Cables and patch cords enter a painted steel box through openings in its walls, and each opening needs a soft edge that also keeps dust down. 16,000 a year.

Take the centre of the opening's round rear end as datum, with "front" toward the door. The wall is 1.2 mm sheet, 1.36 with paint. The rear end has 14 mm radius and the sides are 28 mm apart. Most openings run out through the wall's front edge at 47.4 mm, narrowing to 26.6 mm at the mouth. Some are closed at 44 mm, with 5 mm corners.

At the openings that run out, the shut door's inner face is at 48.0 mm, and the part should press on it with 1 mm of squeeze. The door's flange passes 3.8 mm outside the wall there. At the closed ones the door's face is at 56.6 mm, with no flange, and the part needn't touch it.

It must take anything from one cable to 24 cords of 2.8 mm. The cords carry plugs up to 11.5 mm across, which can't be cut off.

Plugs can't be threaded through a small hole, so the cords must be laid in from the front. That asks for a soft part with a slit to its front edge. I press it in EPDM, which strips off the mould's undercuts.

A 1.2 mm groove follows the opening's outline and grips the 1.36 mm painted wall. The lips are 2 mm thick and reach 5 mm over the sheet. Outside, that leaves 1.8 mm to the door's flange. The narrowed mouth keeps the part from sliding out forward. Its front edge lies at 49 mm, 1 mm past the shut door's face where the opening runs out, and 7.6 mm short of it where the opening is closed.

Inside the rim is a membrane 1 mm thick, 22 x 53 mm. At the round end three crossed slits, 21 mm long, stand 1 mm open and widen only as far as the cables push them. Twenty-four cords pack to about 17 mm and fit there. A 1 mm slit runs from the star to the front, where a 4 mm notch guides the cord in. At a closed opening the plugs go through the bare hole first; then the part is slipped round the cords and pressed into the wall.

CAD program (CadQuery, mm):

```python
"""Grommet. y points to the door and z into the box. The origin is 15 mm in front of the centre of the round end, midway through the wall."""

import cadquery as cq

T = 1.2
ENTRY_W, ENTRY_L, ENTRY_R = 28, 58, 5
GROMMET_RIM, GROMMET_LIP, MEMBRANE_T, SLIT = 5, 2, 1, 1
STAR_L, STAR_Y = 21, (ENTRY_W - ENTRY_L) / 2  # crossed slits, at the centre of the round end
MEMBRANE_W, MEMBRANE_L, SLIT_MOUTH = 22, 53, 4  # thin from end to end and slit to the front, so that cords are laid in


def entry(width, length, r, z=0):
    """Round at the rear, where it is centred on the crossed slits, and square in front."""
    return (
        cq.Workplane("XY", origin=(0, STAR_Y, z))
        .moveTo(-width / 2, 0)
        .threePointArc((0, -width / 2), (width / 2, 0))
        .lineTo(width / 2, length - width / 2 - r)
        .tangentArcPoint((-r, r))
        .lineTo(-width / 2 + r, length - width / 2)
        .tangentArcPoint((-r, -r))
        .close()
    )


half, front = T / 2 + GROMMET_LIP, ENTRY_L / 2 + GROMMET_RIM
grommet = entry(ENTRY_W + 2 * GROMMET_RIM, ENTRY_L + 2 * GROMMET_RIM, 1.5).extrude(half, both=True)

# groove for the wall
groove = (
    cq.Workplane("XY")
    .box(2 * ENTRY_W, 2 * ENTRY_L, T)
    .cut(entry(ENTRY_W, ENTRY_L, ENTRY_R).extrude(T, both=True))
)
grommet = grommet.cut(groove)

# a pocket from outside leaves the membrane
grommet = grommet.cut(entry(MEMBRANE_W, MEMBRANE_L, 2, -half).extrude(2 * half - MEMBRANE_T))

slits = cq.Workplane("XY", origin=(0, STAR_Y, 0)).box(
    SLIT, front - STAR_Y, 2 * half, centered=(True, False, True)
)
for angle in (30, 90, 150):
    slits = slits.union(
        cq.Workplane("XY")
        .box(STAR_L, SLIT, 2 * half)
        .rotate((0, 0, 0), (0, 0, 1), angle)
        .translate((0, STAR_Y, 0))
    )
mouth = cq.Workplane("XY", origin=(0, front, 0)).polygon(4, SLIT_MOUTH).extrude(half, both=True)

result = grommet.cut(slits.union(mouth))
```
